A crib mattress has a washable knitted cover, and we need its underside.

The mattress is 852 x 465 mm with 161 mm corners. Inside are two loose foam sheets, each 847 x 460 x 12 mm. The knit covers the top and sides and is sewn to your piece round the edge. Parents must be able to take the foam out and put it back without tools. Nothing hard may lie under the child, and the opening must stay shut by itself while a 9 kg infant moves about on top. The underside rests on a flat board and should add as little height as possible, because the child's safety depends on how far the sides stand above the mattress. There are 50,000 mattresses a year. If the underside is made from several equal pieces, multiply accordingly.

A zip or buttons would put something hard under the child, so the back closes as an envelope. Two equal pieces are sewn in from opposite ends and overlap in the middle.

Each piece is cut 495 mm long and 483 mm wide, with 170 mm corners. Sewn in, it measures 485 x 463 mm, so the two overlap by 120 mm. The child's weight presses the overlap against the board and keeps it shut. To take the foam out, the two layers are parted and the sheets bent through the opening; at 12 mm each they bend easily.

The material is 1 mm cloth, so even the double layer adds only 2 mm of height. One end of the piece is straight and the other has the mattress's round corners. Turned end for end, the same piece serves both halves, so one steel-rule die cuts all 100,000 a year.

The program draws the outline for the die, with 10 mm of cloth for the seam along both long sides and round the curved end. Cut to the finished size and sewn 10 mm in from the edge, the back would come out 443 mm wide, 17 mm narrower than the foam. The straight edge isn't sewn to the knit, so it has no such allowance. It is overlocked so that it doesn't fray in the wash.

CAD program (CadQuery, mm):

```python
"""Mattress back."""

import cadquery as cq

RIM_W = 523
RIM_L = 910
RIM_R = 190
RIM = (20, 35, 6)
CLOTH = 1
PAD = 5
PAD_IN = RIM[0] + CLOTH
COT_IN = PAD_IN + PAD
BED_IN = COT_IN + 3
ENVELOPE = 120
SEAM = 10  # cloth beyond the stitches; the straight edge has none and is overlocked


def shrunk(size, wall):
    return size[0] - 2 * wall, size[1] - 2 * wall, max(size[2] - wall, 1)


def plan(inset):
    return shrunk((RIM_W, RIM_L, RIM_R), inset)


width, length, radius = plan(BED_IN + 1.1 * CLOTH - SEAM)

result = (
    cq.Workplane("XY", origin=(0, -length / 2, 0))
    .box(width, length / 2 + ENVELOPE / 2, CLOTH, centered=(True, False, False))
    .faces("<Y")
    .edges("|Z")
    .fillet(radius)
)
```
